The control board of our osmometer stands upright on this partition, on the instrument's dry side, in rooms at 15 to 30 °C.

Measure from the inner face of the chassis's rear wall (x, forward), the top of its floor (z, up) and the vertical plane through the fixing screws (y, to the user's left), in mm.

M4 screws come from outside: through the rear wall at z 82 and 160, and up through the floor at x 98 and 233. The board is 160 long and 100 high, centred at x 163, z 71. Its back lies at y -4 and its components face left. It has six M3 holes, at 0 and ±75 along and ±45 up.

Ports and their wiring need the space below x 70 and z 65. A paper tub hangs down to z 129.8 from x 40 forward. The board weighs about 0.1 kg. We need 800 partitions a year.

A flat board needs a flat wall with two feet, so this is 2 mm 5052 aluminium, laser cut and bent. The load is only about 1 N.

One 20 mm flange stands on the floor and the other lies against the rear wall. Fixed on two planes at right angles, the sheet can't tip. Both flanges take press-in M4 nuts, because the screws come from outside and a loose nut inside would be hard to hold.

The sheet's right face lies 12 mm from the screw plane. Pressed-in standoffs 8 mm long then bring the board's back to y -4.

The lower rear corner is cut away up to z 72 and forward to x 78, since the ports would otherwise run into the sheet. This also keeps the two bends apart, so they need no corner relief. The main panel stops at z 125, 4.8 mm under the paper tub. Only a 34 mm wide arm behind the tub rises to z 170, to reach the upper screw.

CAD program (OpenSCAD, mm):

```openscad
// Partition. Here x points to the rear, with the rear wall's inner face at x -22;
// the floor's top is at z 34 and the plane of the fixing screws at y 12.

$fn = 96;
eps = 0.01;

CLINCH_M3 = 4.2;
CLINCH_M4 = 5.4;

SHEET = 2;
BEND_R = 2;
FLANGE = 20;
FLANGE_HOLE = 12;
BEND = SHEET + BEND_R;
FOOT_H = 32;
FLOOR = FOOT_H + SHEET;
REAR_X = -20;
PARTITION_SCREWS = [116, 194];  // z
PARTITION_SIDE = -100;
PARTITION_END = -275;
PARTITION_FEET = [-255, -120];  // x
BOARD_HOLES = grid([-75, 0, 75], [-45, 45]);
BOARD = [-185, 105];  // x and z of the board's centre

back = REAR_X - SHEET;
low = FLOOR + BEND;
zs = PARTITION_SCREWS;

function grid(xs, ys) = [for (x = xs, y = ys) [x, y]];

function xy(p) = [p[0], p[1]];
function unit(v) = v / norm(v);

// A polygon's points; a third number rounds that square corner.
function outline(points) = [
    for (i = [0 : len(points) - 1])
        let (
            n = len(points),
            p = xy(points[i]),
            r = len(points[i]) == 3 ? points[i][2] : 0,
            u = unit(xy(points[(i + n - 1) % n]) - p),
            v = unit(xy(points[(i + 1) % n]) - p),
            steps = $fn / 4
        )
        each r == 0 ? [p] : [
            for (k = [0 : steps])
                let (a = 90 * k / steps)
                p + r * (u * (1 - sin(a)) + v * (1 - cos(a)))
        ]
];

module rods(places, d, zs) {
    for (p = places)
        translate([p[0], p[1], zs[0] - eps])
            cylinder(d = d, h = zs[1] - zs[0] + 2 * eps);
}

// A square bend and its leg, along z; the outer faces would meet in the z axis.
module flange(length, height, t = SHEET, r = BEND_R) {
    linear_extrude(length, center = true) {
        intersection() {
            translate([r + t, r + t])
                difference() {
                    circle(r + t);
                    circle(r);
                }
            square(r + t);
        }
        translate([0, r + t])
            square([t, height - r - t]);
        // laps into the sheet
        translate([r + t, 0])
            square([eps, t]);
    }
}

difference() {
    union() {
        translate([0, SHEET, 0])
            rotate([90, 0, 0])
                linear_extrude(SHEET)
                    polygon(outline([
                        [PARTITION_END, low],
                        [PARTITION_SIDE, low],
                        [PARTITION_SIDE, zs[0] - 10, 10],
                        [back - BEND, zs[0] - 10],
                        [back - BEND, zs[1] + 10],
                        [-56, zs[1] + 10, 10],
                        [-56, 159, 5],
                        [PARTITION_END, 159, 5]
                    ]));
        translate([back, 0, (zs[0] + zs[1]) / 2])
            rotate([0, 180, 0])
                flange(zs[1] - zs[0] + 20, FLANGE);
        translate([(PARTITION_END + PARTITION_SIDE) / 2, 0, FLOOR])
            rotate([0, -90, 0])
                flange(PARTITION_SIDE - PARTITION_END, FLANGE);
    }
    rotate([90, 0, 90])
        rods(grid([FLANGE_HOLE], zs), CLINCH_M4, [back - SHEET, back]);
    rods(grid(PARTITION_FEET, [FLANGE_HOLE]), CLINCH_M4, [FLOOR, FLOOR + SHEET]);
    rotate([90, 0, 0])
        rods([for (h = BOARD_HOLES) BOARD + h], CLINCH_M3, [-SHEET, 0]);
}
```
